Behind the front panel of a firefighting drone, one dark window closes five slots against rain and blown dust without blinding the camera behind it. The slots are 41 mm wide and 84 mm high at a pitch of 49 mm, in a wall with an inner radius of 517.5 mm to which the window is bonded. From the middle of the centre slot, two sealed lenses of 26 mm, one visible and one thermal, sit 10 mm below and 20 mm above, on barrels 18 mm long that end about 18 mm behind the window; the only load is air and spray, and 50 windows are needed a year.

The window is a plain curved strip, so tinted 2 mm acrylic is laser-cut flat and bent hot over a form.

Its outer radius of 517.35 mm leaves 0.15 mm for adhesive. It spans 28 degrees, about 250 mm wide, and is 100 mm high. The slots together take 237 x 84 mm, which leaves a bonding lap of 8 mm above and below and over 6 mm at the ends.

Acrylic stops heat rays, so a thermal camera can't see through it. A slot of 32 x 62 mm, centred 5 mm above the middle, leaves both lenses open with 3 mm around them. The lenses are sealed and can stand the spray that enters there. But they don't fill the opening: by itself the window leaves about 18 cm², half of the middle slot, open, and rain and dust pass the barrels into the body. So a collar of closed-cell silicone foam, 52 x 82 mm outside, is glued to the back around the opening with neutral-cure silicone, which doesn't craze acrylic. It is 18 mm deep with the same slot, then 5 mm with two 24 mm holes, which slip over the barrels and grip them as the front panel is fitted. A deeper grip would hold the camera fast, as it has only 6 mm behind it to draw back when it is taken out. The collar is a piece of its own, and the program draws the acrylic alone. Acrylic does burn, which is this part's weakness near a fire.

CAD program (FreeCAD, mm):

```python
"""Nose window."""

import FreeCAD as App
import Part
from FreeCAD import Vector

BODY_R, WALL = 520, 2.5
NOSE_SLOT_Z = 34
WINDOW = (14, 100, 2)
LENS_D, LENS_PITCH, LENS_Z = 26, 30, 39  # the window is open before the lenses, as acrylic stops heat rays; a foam collar, glued on behind, closes the way round their barrels
WINDOW_R = BODY_R - WALL - 0.15
OUT = Vector(1, 0, 0)


def curved(radius, thick, start, end, z0, z1):
    """A piece of a cylinder's wall about z; radius is its outer face."""
    section = Part.Face(Part.makePolygon([
        Vector(radius - thick, 0, z0),
        Vector(radius, 0, z0),
        Vector(radius, 0, z1),
        Vector(radius - thick, 0, z1),
        Vector(radius - thick, 0, z0),
    ]))
    section.rotate(Vector(0, 0, 0), Vector(0, 0, 1), start)
    return section.revolve(Vector(0, 0, 0), Vector(0, 0, 1), end - start)


def lens_opening():
    r = (LENS_D + 6) / 2
    low = LENS_Z - NOSE_SLOT_Z - LENS_PITCH / 2
    top = low + LENS_PITCH
    return Part.Face(Part.Wire([
        Part.LineSegment(Vector(0, r, low), Vector(0, r, top)).toShape(),
        Part.Arc(Vector(0, r, top), Vector(0, 0, top + r), Vector(0, -r, top)).toShape(),
        Part.LineSegment(Vector(0, -r, top), Vector(0, -r, low)).toShape(),
        Part.Arc(Vector(0, -r, low), Vector(0, 0, low - r), Vector(0, r, low)).toShape(),
    ]))


half, high, thick = WINDOW
window = curved(WINDOW_R, thick, -half, half, -high / 2, high / 2)
window = window.cut(lens_opening().extrude(OUT * (2 * BODY_R)))

result = window
Part.show(result)
```
